Design the pivot pin for the forked joints of a palletizing robot's rear arm.

- Fork: two plates, each 25.4 mm thick with a 40.03 mm bore, standing 64 mm apart. Their outer faces are 114.8 mm apart.
- Between them sits a hub on two taper roller bearings with 40 mm bores. The middles of the bearings are 13.5 mm either side of centre.
- A cap lies on each outer face, with a spigot that enters the bore by 2 mm. The caps must squeeze fork, spacers and inner rings together with 20 kN, each by one M10 screw.
- Load across the joint: 20 kN in work, 60 kN in a rare emergency stop.
- 150 a year. The pin must come out again for service.

Half the load passes from each bearing to its fork plate, 31 mm further out. In an emergency stop that bends the pin with 30 x 31 = 930 N m. A 40 mm round has 6,280 mm³, so the stress is 148 MPa, and a third of that in work. The bearing's bore and the strength agree.

Ground shaft comes hard and to size, so the shop only cuts it, faces and chamfers the ends, and taps them M10, 22 mm deep.

The length decides whether the joint clamps. Between the two spigots there are 110.8 mm. I make the pin 109.8, so that the caps draw up on the fork and never on the pin's ends. It has no head or shoulder, and can be pushed out from either side.

CAD program (FreeCAD, mm):

```python
"""Rear arm pin."""

import FreeCAD as App
import Part
from FreeCAD import Vector

T25 = 25.4
UP = Vector(0, 0, 1)
DOWN = Vector(0, 0, -1)
PITCH = {3: 0.5, 4: 0.7, 5: 0.8, 6: 1, 8: 1.25, 10: 1.5, 12: 1.75, 16: 2}
TAP_DRILL = {3: 2.5, 4: 3.3, 5: 4.2, 6: 5, 8: 6.8, 10: 8.5, 12: 10.2, 16: 14}
PIN_D = 40
PIN_TAP_DEPTH = 22
CAP_SPIGOT = 2
PIN_DRAW = 1
NARROW = 60
SIDE_GAP = 2
REAR_GAP = NARROW + 2 * SIDE_GAP


def drilled(shape, way, point, d, depth):
    return shape.cut(Part.makeCylinder(d / 2, depth, point, -way))


def tapped(shape, way, point, m, depth):
    """A blind thread, drilled three pitches deeper."""
    shape = drilled(shape, way, point, m, depth)
    return drilled(shape, way, point, TAP_DRILL[m], depth + 3 * PITCH[m])


def pin(span):
    """Ground shaft between two caps that lie span apart."""
    length = span - 2 * CAP_SPIGOT - PIN_DRAW
    shaft = Part.makeCylinder(PIN_D / 2, length)
    shaft = shaft.makeChamfer(1, [e for e in shaft.Edges if isinstance(e.Curve, Part.Circle)])
    shaft = tapped(shaft, DOWN, Vector(0, 0, 0), 10, PIN_TAP_DEPTH)
    shaft = tapped(shaft, UP, Vector(0, 0, length), 10, PIN_TAP_DEPTH)
    return shaft


REAR_PIN = (REAR_GAP / 2 + T25,) * 2


result = pin(sum(REAR_PIN))
Part.show(result)
```
